A hose coupling for water, liquid fertiliser and mild chemicals seals on one ring, squeezed between a flat seat and the nose of a pipe adapter. The seat surrounds a 50 mm passage and is unbroken out to 59.8 mm; above it lies a recess 68.3 mm across and 7.1 mm high, reached through a 63.75 mm bore, and the ring must stay in it when the adapter is out. The nose, 63.1 mm outside, comes to rest about 5.2 mm above the seat, at up to 6.8 bar and from -20 to 60 °C. Users replace the ring by hand, and 50,000 a year are needed.

The ring is EPDM, which stands water, fertiliser and weather; at 60 Shore A it is soft enough to fold through the bore by hand.

It is 6.35 mm thick. With the nose 5.2 mm above the seat, that is a squeeze of 1.15 mm, or 18%, in the middle of the 10 to 25% I want for a flat face seal.

The outside is 66.68 mm. That is 1.5 mm a side wider than the bore, so the ring stays captive, and it leaves 0.8 mm a side in the recess for the rubber to bulge. The 50.8 mm hole keeps the free ring clear of the passage while it lies centred.

Compression moulding gives an even thickness. Rings cut from sheet would waste about 70% of it. Both faces are plain and flat, so it can go in either way up.

The model, in OpenSCAD:

```openscad
// Gasket.

$fn = 192;

gasket_d = 66.68;  // A-A-59326, 2 inch, 60 Shore A
gasket_bore = 50.8;
gasket_t = 6.35;

eps = 0.01;

difference() {
    cylinder(d = gasket_d, h = gasket_t);
    translate([0, 0, -eps])
        cylinder(d = gasket_bore, h = gasket_t + 2 * eps);
}
```
